A drone's arm, a 25 mm tube, folds 65 degrees down at its root; this piece joins tube to hinge. Datum: the tube's axis at the hub bracket's stop face, x outward, z up. The hinge axis is at x = -8, z = -20, between cheeks 28 mm apart. Two flanged bushes (8 mm outside, flange 12 x 1) and a 12 x 1.6 mm thrust washer over one flange fit there too. The stop face begins at z = 8. Folded, the cheeks support the piece at z = -12, x = 8 to 14, outside their gap. An 8 mm wide latch pivots on a 3 mm pin at x = 26, z = 22, over a 6 mm coil spring at x = 42. The arm's wires pass inside, gripped by a 20.4 mm rubber bush. Thrust of 44 N acts upward at x = 413. The tube must come out for repair and go back at the same angle. Yearly need: 720.

Thrust puts 44 N x 421 mm = 18.5 N m on the hinge, which presses the end face on its stop about 32 mm above the pivot with some 580 N. I mill the piece from 6061-T6, with a 36 mm wide block behind that face. The block's underside is the folded rest.

The tube sits 68 mm deep in a 25.15 mm bore. A slit below and two M3 pinch screws clamp it, so it comes out again, and a key screw on top enters a hole in the tube to restore its angle. That screw lies under the latch, so the latch's pin must be driven out and the latch lifted off before the tube can leave. The bore narrows to 20 mm at the root, which stops the tube and seats the rubber bush.

The hinge tongue is 25.8 mm wide. One side has a 12.2 x 1.6 mm recess that takes the bush's flange and 0.6 mm of the washer, so the stack measures 27.8 mm between the cheeks. On top, a 16 mm rib carries the latch's ears. Their pin hole is reamed to 2.98 mm for a press fit.

The part in build123d (millimetres):

```python
"""Root sleeve."""

import math
from build123d import *

M3_CLEAR = 3.4
LEAD_IN = 0.5
TUBE_X = 10
SEAT_D, BARREL_D, WEB_W, TOP = 25.15, 30, 16, 15.5
KEY_IN = 8
PINCH_Z, LUG_Z, LUG_R, ROOT_FILLET = -17, -20.5, 2.3, 2.6
SLIT, SAW_D, SAW_Z = 1.5, 40, -31  # the slitting saw and the height of its axis
PIVOT_X = -8
PIVOT_Z = -20
SLEEVE_L, BLOCK_L, BLOCK_W, TONGUE_W, TONGUE_R, WIRE_BORE = 78, 14, 36, 25.8, 7, 20
BLOCK_Z = PIVOT_Z - PIVOT_X
SLEEVE_LUGS, SLEEVE_LUG_L, SLEEVE_SLIT_X = (39, 68), 12, 32
BUSH_D = 8
THRUST_T = 1.6
THRUST_SEAT = 12.2
NEAR_SEAT_Y, FAR_SEAT_Y = TONGUE_W / 2 - THRUST_T, -TONGUE_W / 2
LATCH_X = 26
LATCH_Z = 22
LATCH_SLOT = 8.4
LATCH_PIN_D = 3
EAR_R = 4.5
DOWEL_FIT = 0.02  # ISO 2338 m6 pins, pressed into holes that are reamed this much under size
LATCH_PIN_SEAT = LATCH_PIN_D - DOWEL_FIT
SPRING_X, SPRING_Z, SPRING_SEAT = 42, 13.5, 6.4
X, Y, Z = Vector(1, 0, 0), Vector(0, 1, 0), Vector(0, 0, 1)
UP = (Align.CENTER, Align.CENTER, Align.MIN)
CUT = Mode.SUBTRACT


def boss(at, along, d, length, mode=Mode.ADD):
    with Locations(Plane(origin=at, z_dir=along)):
        Cylinder(d / 2, length, align=UP, mode=mode)


def bore(at, along, d, length, lead_in=0):
    boss(at, along, d, length, CUT)
    if lead_in:
        with Locations(Plane(origin=at, z_dir=along)):
            Cone(d / 2 + lead_in, d / 2, lead_in, align=UP, mode=CUT)


def block(x0, x1, y0, y1, z0, z1, mode=Mode.ADD):
    with Locations(((x0 + x1) / 2, (y0 + y1) / 2, (z0 + z1) / 2)):
        Box(abs(x1 - x0), abs(y1 - y0), abs(z1 - z0), mode=mode)


def across(profile, width, mode=Mode.ADD):
    """Extrudes a side profile (x, z) evenly to both sides of y = 0."""
    extrude(Plane.XZ * profile, width / 2, both=True, mode=mode)


def corners(sketch, *places):
    return [min(sketch.vertices(), key=lambda v: math.dist((v.X, v.Y), p)) for p in places]


def tongue_profile():
    with BuildSketch() as side:
        with Locations((PIVOT_X, PIVOT_Z)):
            Circle(TONGUE_R)
        Polygon((PIVOT_X, PIVOT_Z - TONGUE_R), (0, PIVOT_Z - TONGUE_R), (BLOCK_L, PIVOT_Z), (BLOCK_L, 0), (0, 0), (0, PIVOT_Z + TONGUE_R), (PIVOT_X, PIVOT_Z + TONGUE_R), align=None)
        fillet(corners(side, (0, PIVOT_Z + TONGUE_R)), ROOT_FILLET)
    return side.sketch


def sleeve_web():
    """The rib on top with the latch's ears, and the pinch lugs below."""
    with BuildSketch() as side:
        Rectangle(SLEEVE_L, TOP, align=Align.MIN)
        with Locations((LATCH_X, LATCH_Z)):
            Circle(EAR_R)
            Rectangle(2 * EAR_R, LATCH_Z, align=(Align.CENTER, Align.MAX))
        with Locations(*[(x, LUG_Z / 2 + 2) for x in SLEEVE_LUGS]):
            RectangleRounded(SLEEVE_LUG_L, 4 - LUG_Z, LUG_R)
        with Locations((0, -TOP)):
            Rectangle(SLEEVE_L, TOP, align=Align.MIN)
        Rectangle(BLOCK_L, -PIVOT_Z, align=(Align.MIN, Align.MAX))
        fillet(corners(side, (BLOCK_L, -TOP), *[(LATCH_X + s * EAR_R, TOP) for s in (-1, 1)], *[(x + s * SLEEVE_LUG_L / 2, -TOP) for x in SLEEVE_LUGS for s in (-1, 1)]), ROOT_FILLET)
    return side.sketch


def pinch(x):
    """A screw's way across a slit: clear on the +y side, tapped M3 on the other."""
    bore((x, 0, PINCH_Z), Y, M3_CLEAR, WEB_W / 2)
    bore((x, 0, PINCH_Z), -Y, 3, WEB_W / 2)


with BuildPart() as sleeve:
    boss((0, 0, 0), X, BARREL_D, SLEEVE_L)
    block(0, BLOCK_L, -BLOCK_W / 2, BLOCK_W / 2, BLOCK_Z, TOP)
    across(tongue_profile(), TONGUE_W)
    across(sleeve_web(), WEB_W)
    block(BLOCK_L, SLEEVE_L, -LATCH_SLOT / 2, LATCH_SLOT / 2, TOP, 30, CUT)
    bore((SLEEVE_L, 0, 0), -X, SEAT_D, SLEEVE_L - TUBE_X, LEAD_IN)
    bore((0, 0, 0), X, WIRE_BORE, TUBE_X)
    with BuildSketch(Plane.XZ):
        SlotCenterPoint((SLEEVE_L, SAW_Z), (SLEEVE_SLIT_X, SAW_Z), SAW_D)
    extrude(amount=SLIT / 2, both=True, mode=CUT)
    for x in SLEEVE_LUGS:
        pinch(x)
    bore((PIVOT_X, NEAR_SEAT_Y, PIVOT_Z), Y, THRUST_SEAT, THRUST_T)
    for y, inward in ((NEAR_SEAT_Y, -Y), (FAR_SEAT_Y, Y)):
        bore((PIVOT_X, y, PIVOT_Z), inward, BUSH_D, abs(y), 0.3)
    bore((LATCH_X, -WEB_W / 2, LATCH_Z), Y, LATCH_PIN_SEAT, WEB_W)
    bore((SPRING_X, 0, SPRING_Z), Z, SPRING_SEAT, 3)
    bore((TUBE_X + KEY_IN, 0, TOP), -Z, 3, 5)

result = sleeve.part
```
